When a spray nozzle's tip is unscrewed for cleaning, the small check valve above it must stay in place and shut. This part holds the valve's spring from below. The acetal nozzle body has a 5 mm bore, which opens downwards into an 8.8 mm bore; the step between them is the datum. The spring is 4 mm outside, of 0.25 mm wire, and must rest 3 mm above the step with about 0.13 N. The tip's threaded stud ends 3.5 mm below the step. In use 0.39 L/min of farm chemical flows down through the part, and if the pump runs with the tip off, up to 10 N pushes it out. Each drone has six, so 1,200 a year.

A flanged plug pushed up into the 5 mm bore needs no thread and no extra piece. It is turned from acetal, like the body, so both swell and expand alike, and it is drilled and parted off in one run.

The plug is 5.08 mm across, which gives 0.08 mm of interference over 3 mm of length. Its grip against 10 N is still to be tested. A 0.3 mm chamfer starts it in the bore. The 8 x 1 mm flange stops on the step, so the spring's seat always ends up 3 mm above it, and 2.5 mm remain free above the tip's stud.

The 2.5 mm hole is smaller than the spring's 3.5 mm inside, so the wire sits fully on the end face. At 0.39 L/min the liquid passes it at 1.3 m/s, a loss of about 0.01 bar.

The model, in CadQuery:

```python
"""Valve retainer."""

import cadquery as cq

PUSH_FIT = 0.08
NOZZLE_BORE = 5
RETAINER_L = 3
RETAINER_FLANGE = (8, 1)
RETAINER_BORE = 2.5


d, (flange, flange_t) = NOZZLE_BORE + PUSH_FIT, RETAINER_FLANGE
retainer = (
    cq.Workplane("XY")
    .circle(flange / 2)
    .extrude(-flange_t)
    .faces(">Z")
    .workplane()
    .circle(d / 2)
    .extrude(RETAINER_L)
    .faces(">Z")
    .edges()
    .chamfer(0.3)
    .faces(">Z")
    .workplane()
    .hole(RETAINER_BORE)
)

result = retainer
```
